Four of these feet carry a welded vacuum chamber on two frame bearers. A drawer slides out of the chamber's front, so the feet also see its tipping load.

- Height from the bearer's top to the chamber's underside: 90 mm.
- Above: an M8 thread, 16 mm deep, in the chamber floor. Below, on the same vertical axis: the slot of a 45 mm wide aluminium profile, which takes M8 slot nuts. Both screws must be reachable with a spanner.
- Guide blocks under the chamber begin 27 mm outward of that axis.
- The feet stand 260 mm apart across and 340 mm apart front to rear.
- Worst load, at a front foot: an estimated 720 N with the loaded drawer out, plus 400 N leaning on its edge, 630 mm ahead of the front feet and 407 mm from the far ones: 400 × 970/340 × 407/260 = 1.8 kN. Together 2.5 kN down. The rear foot on that side is pulled up by 1.3 kN.
- 120 a year.

A foot with two flat ends and an open side is simply a piece of channel. Stock 6063-T6 channel, 90 × 45 × 6 mm, gives the height without machining. It is sawn to 60 mm and drilled 9 mm through both legs in one pass, so the holes line up.

The open side leaves 78 mm between the legs. Both M8 screws go in there, one up into the chamber and one down into the slot nut, and a spanner reaches them. The 45 mm width matches the bearer and keeps the foot 4.5 mm clear of the guide blocks.

The web stands to one side, its middle 19.5 mm from the screws' axis, so the load bends it. If all 2.5 kN acted on that axis, the 60 × 6 mm web would see 2,500 × 19.5/360 + 2,500/360 = 142 MPa, against a yield of about 170 MPa. In fact the flat legs shift the pressure towards the web, which lowers this. The uplift of 1.3 kN gives half as much.

The part in build123d (millimetres):

```python
"""Chamber stand. z = 0 is the chamber's underside, and the bearer's top lies at z = -90; the open side, toward +x, faces away from the guide blocks."""

from build123d import *

X = Vector(1, 0, 0)
Y = Vector(0, 1, 0)
Z = Vector(0, 0, 1)
CLEAR = {3: 3.4, 4: 4.5, 5: 5.5, 6: 6.6, 8: 9}
FRAME_TOP = 1575
CASTOR_H = 88
CASTOR_PLATE = 12
BASE_Z = CASTOR_H + CASTOR_PLATE
RAIL = 45
MID_AXIS = (BASE_Z + FRAME_TOP) / 2
MID_TOP = MID_AXIS + RAIL / 2
DATUM = Vector(-155, -15, 1175)
ROOM = 400
SLAB = 25
HALF = ROOM / 2
OUT_Z = HALF + SLAB
STAND_LONG = 60
STAND_WALL = 6
STAND_HIGH = DATUM.Z - OUT_Z - MID_TOP


def spot(at, way=Z, across=None):
    """A place whose z lies along way and whose x lies along across."""
    way = Vector(way)
    return Location(Plane(Vector(at), x_dir=across if across is not None else Y if abs(way.X) > 0.9 else X, z_dir=way))


def boss(d, at, way, long, mode=Mode.ADD):
    with Locations(*[spot(p, way) for p in (at if isinstance(at, list) else [at])]):
        Cylinder(d / 2, long, align=(Align.CENTER, Align.CENTER, Align.MIN), mode=mode)


def disc(d, z0, z1, mode=Mode.ADD):
    boss(d, (0, 0, min(z0, z1)), Z, abs(z1 - z0), mode)


def bore(d, z0, z1):
    disc(d, z0, z1, Mode.SUBTRACT)


def stand_section():
    """A channel that lies on its side, with its web upright."""
    with BuildSketch() as s:
        Rectangle(STAND_HIGH, RAIL)
        with Locations((0, STAND_WALL)):
            RectangleRounded(STAND_HIGH - 2 * STAND_WALL, RAIL, 3, mode=Mode.SUBTRACT)
    return s.sketch


with BuildPart() as p:
    extrude(Plane(Z * (-STAND_HIGH / 2), x_dir=Z, z_dir=Y) * stand_section(), STAND_LONG / 2, both=True)
    bore(CLEAR[8], 0, -STAND_HIGH)

result = p.part
```
